This body joins bottle, pump cylinder and valves in a hand dispenser for concentrated acids, alkalis and solvents, autoclaved at 121 °C; 20,000 a year. Heights are from the bottle's rim (bore 30 mm), on the pump's axis.

A loose ring presses the block on the rim. Its thread lets Ø42.3 through, and its lip, hole Ø39, bears 2.5 mm up. Cover decks, hole Ø33, sit at 5.6 to 7.6 mm. The filling valve (M12 × 1) enters from below to a flat floor at 9.5 mm. The discharge valve (M12 × 1) enters from the front at 28 mm height, its floor 8 mm from the axis. A vent cap (M8 × 1) enters from the rear at 23 mm. The Ø9 glass cylinder stands at 30 mm, pressed down with 145 N; its Ø4.49 piston stops at 28 mm. A jacket screws on at 37.3 to 44.3 mm (M20 × 1.5) and brings 3.7 N·m of bending. Liquid reaches 19 bar.

Every passage meets reagent or its vapour, and the autoclave, so the block is PFA. It is injection moulded with cores for the ports, then the valve floors, cylinder socket and well are milled and the ports tapped. The valves and the glass seal on those floors without rings, so they have to be flat.

The piston ends in a Ø4.8 well level with the outlet, which leaves room for air above the outlet only in the 0.155 mm gap round the piston, under 3 µl. Ø1.6 passages keep the trapped volume small. A separate Ø2.4 riser, 10 mm behind the axis, brings air to the bottle.

The socket is 0.08 mm under the glass diameter and locates it. The jacket's bending goes into a shoulder 30 mm across, so the M20 neck does not carry it alone. Crossed ribs 3.2 mm thick take the load from there to the flange. The flange is Ø42, which passes the ring's thread. The drum above it is cored from below to a wall of about 2.3 mm.

The part in CadQuery (millimetres):

```python
"""Valve block. Heights count from 21 mm below the bottle's rim; the front is -y."""

from math import radians, tan
import cadquery as cq

PLAY = 0.2  # a side, between mouldings
PRESS = 0.08  # on the diameter, for what is machined, or also clamped, barbed, keyed or welded
DRAFT_ANGLE = 0.7
DRAFT = tan(radians(DRAFT_ANGLE))
FALL = 0.07  # of shoulders that are moulded sideways
RIM_Z = 21
FLANGE_D, FLANGE_TOP, DRUM_D = 42, 23.5, 38.6  # the flange passes the crests of the ring's thread, 42.3
DECK_Z, DECK_TOP, DECK_BORE = 26.6, 28.6, 33
PORT_D, PORT_PITCH, PORT_DEPTH, PORT_TAPPED, PORT_BOSS = 12, 1, 9.5, 7.5, 17
INLET_Z = RIM_Z + PORT_DEPTH
OUTLET_Y, OUTLET_Z = -8, 49
VENT_D, VENT_Y, VENT_Z, RISER_Y, RISER_D = 8, 8, 44, 10, 2.4
PASSAGE, WELL_D, WELL_Z = 1.6, 4.8, 48  # the piston ends in the well, level with the outlet, so hardly any air stays above it
NECK_D = 20
NECK_BORE = 12.4
NECK_FROM = 58.3
NECK_TOP = 65.3
SOCKET_TOP = 57.5
RIB_T, RIB_FOOT, RIB_HEAD = 3.2, 16, 15
CYLINDER_D = 9
CYLINDER_Z = 51


def turned(*corners):
    """A solid round z from (radius, z) corners."""
    return cq.Workplane("XZ").polyline(corners).close().revolve(360, (0, 0, 0), (0, 1, 0))


def rod(d, start, end):
    return cq.Workplane("XY", origin=(0, 0, start)).circle(d / 2).extrude(end - start)


def outward(piece, y, z, side=-1):
    """Lays a piece's z to the front (side -1) or to the rear (side 1)."""
    return piece.rotate((0, 0, 0), (1, 0, 0), -90 * side).translate((0, y, z))


def port(d):
    """A tapped port with a flat floor at z = 0."""
    return turned((0, 0), ((d - PORT_PITCH) / 2, 0), ((d - PORT_PITCH) / 2, PORT_DEPTH - PORT_TAPPED), (d / 2, PORT_DEPTH - PORT_TAPPED),
                  (d / 2, PORT_DEPTH), (0, PORT_DEPTH))


def shoulder(r):
    """A corner on the face where the jacket seats on the block."""
    return r, NECK_FROM - (r - NECK_D / 2) * FALL


drum, step, boss, neck, socket = DRUM_D / 2, DECK_BORE / 2 - PLAY, PORT_BOSS / 2, NECK_D / 2, (CYLINDER_D - PRESS) / 2

# they carry the cylinder and the outlet down to the flange
deck = cq.Workplane("XY", origin=(0, 0, DECK_TOP - 0.5))
tip = RIB_T / 2 - RIB_FOOT * DRAFT
ribs = (
    deck.polyline([(0, RIB_T / 2), (RIB_FOOT, tip), (RIB_FOOT, -tip), (0, -RIB_T / 2), (-RIB_FOOT, -tip), (-RIB_FOOT, tip)])
    .close()
    .extrude(SOCKET_TOP - DECK_TOP)
    .union(deck.rect(RIB_T, 2 * RIB_FOOT).extrude(SOCKET_TOP - DECK_TOP))
    .intersect(turned((0, DECK_Z), (RIB_FOOT - 0.1, DECK_Z), (RIB_HEAD - 0.5, NECK_FROM), (0, NECK_FROM)))
)

block = turned(
    (0, RIM_Z), (boss, RIM_Z), (boss + 0.1, DECK_Z), (step - 2.4, DECK_Z), (step - 2.3, DECK_Z - 2.3), (drum - 2.4, DECK_Z - 2.3),
    (drum - 2.3, RIM_Z), (FLANGE_D / 2, RIM_Z), (FLANGE_D / 2, FLANGE_TOP - (FLANGE_D / 2 - drum) * FALL), (drum, FLANGE_TOP),
    (drum, DECK_Z - (drum - step) * FALL), (step, DECK_Z), (step, DECK_TOP), (boss, DECK_TOP + 0.5), (boss, INLET_Z + 2), (3.6, INLET_Z + 3.3),
    (3.6, WELL_Z - 2), (7, WELL_Z + 0.5), (7, NECK_FROM - 3), (RIB_HEAD, NECK_FROM - 2.4), shoulder(RIB_HEAD), shoulder(neck),
    (neck, NECK_TOP), (0, NECK_TOP))
outlet_boss = turned((0, -6), (2.6, -6), (2.6, -2.6), (boss, -2), (boss, PORT_DEPTH), (0, PORT_DEPTH))
vent_boss = turned((0, -2), (VENT_D / 2 + 2, -1.6), (VENT_D / 2 + 2, PORT_DEPTH), (0, PORT_DEPTH))
riser = turned((0, RIM_Z), (3.2, RIM_Z), (3.3, DECK_Z + 1), (2.8, INLET_Z + 3), (2.8, VENT_Z - 3), (0, VENT_Z - 3))
block = (
    block.union(outward(outlet_boss, OUTLET_Y, OUTLET_Z))
    .union(outward(vent_boss, VENT_Y, VENT_Z, 1))
    .union(ribs)
    .union(riser.translate((0, RISER_Y, 0)))
)

# ports
block = (
    block.cut(port(PORT_D).rotate((0, 0, 0), (1, 0, 0), 180).translate((0, 0, INLET_Z)))
    .cut(outward(port(PORT_D), OUTLET_Y, OUTLET_Z))
    .cut(outward(port(VENT_D), VENT_Y, VENT_Z, 1))
)

# well, socket and neck
block = block.cut(
    turned((0, WELL_Z), (WELL_D / 2, WELL_Z), (WELL_D / 2, CYLINDER_Z), (socket, CYLINDER_Z), (socket, SOCKET_TOP),
           (NECK_BORE / 2 - 0.1, SOCKET_TOP + 1.7), (NECK_BORE / 2, NECK_TOP), (0, NECK_TOP)))

# passages
block = (
    block.cut(rod(PASSAGE, RIM_Z, CYLINDER_Z))
    .cut(outward(rod(PASSAGE, OUTLET_Y, 1), OUTLET_Y, OUTLET_Z))
    .cut(rod(RISER_D, RIM_Z, VENT_Z).translate((0, RISER_Y, 0)))
)

result = block
```
